A portable sprayer on a disinfection robot needs a container for 5 litres of liquid, with the level visible from outside. Datum: middle of the underside; x, y level, z up, in mm.

- It stands in a cloth pouch, 214 inside. A cover with a 195 bore comes down over it from z = 224.
- The top, at z = 250, must be flat where these are attached: a filler neck, 42 across with a spigot of 36, at (0, 64), welded on; and three welded posts, 16 across, at (64, 23), (−56, 39) and (−39, −56). The sprayer is lifted by these posts: 60 N in all.
- A suction tube in a 14 mm rubber bung enters at (−30, −8).
- The liquid is vented to the air, so there is no pressure.
- Oxidising disinfectant inside, knocks outside.
- 240 a year.

A closed, hollow body at 240 a year suits rotational moulding: one simple mould, no core, and an even wall without moulded-in stress. HDPE stands the disinfectant, welds to HDPE necks and posts, and is translucent enough to show the level.

The tank is a plain cylinder, 184 mm across and 250 mm high, with a 3 mm wall. It passes under the cover with about 5 mm to spare all round. Inside it holds about π × 89² × 244 = 6 litres, so 5 litres leave over 40 mm of air for carrying without spills.

The bottom edge has a radius of 16 mm, which lets powder flow into the corner and survives knocks. The top edge has only 6 mm, because the neck's weld reaches 85.5 mm from the centre and the flat top ends at 86.

Moulded surfaces aren't flat enough for a tight weld, so a 43 mm seat is faced 0.5 mm deep round the filler opening. Both openings are cut after moulding.

The model, in CadQuery:

```python
"""Tank."""

import cadquery as cq

TANK_R = 92
TANK_H = 250
TANK_WALL = 3
TANK_EDGE, NECK_SEAT = 6, (43, 0.5)  # the top is flat under the whole filler neck, and its seat is faced
FILLER_Y = 64
FILLER_HOLE = 36
PUMP_AT = (-30, -8)
BUNG_D = 14


def tank_body(inset=0):
    return (
        cq.Workplane("XY", origin=(0, 0, inset))
        .circle(TANK_R - inset)
        .extrude(TANK_H - 2 * inset)
        .edges("<Z")
        .fillet(16 - inset)
        .faces(">Z")
        .edges()
        .fillet(TANK_EDGE - inset)
    )


tank = (
    tank_body()
    .cut(tank_body(TANK_WALL))
    .faces(">Z")
    .workplane(origin=(0, 0, TANK_H))
    .pushPoints([(0, FILLER_Y)])
    .cboreHole(FILLER_HOLE, *NECK_SEAT, depth=2 * TANK_WALL)
    .faces(">Z")
    .workplane(origin=(0, 0, TANK_H))
    .pushPoints([PUMP_AT])
    .hole(BUNG_D, depth=2 * TANK_WALL)
)

result = tank
```
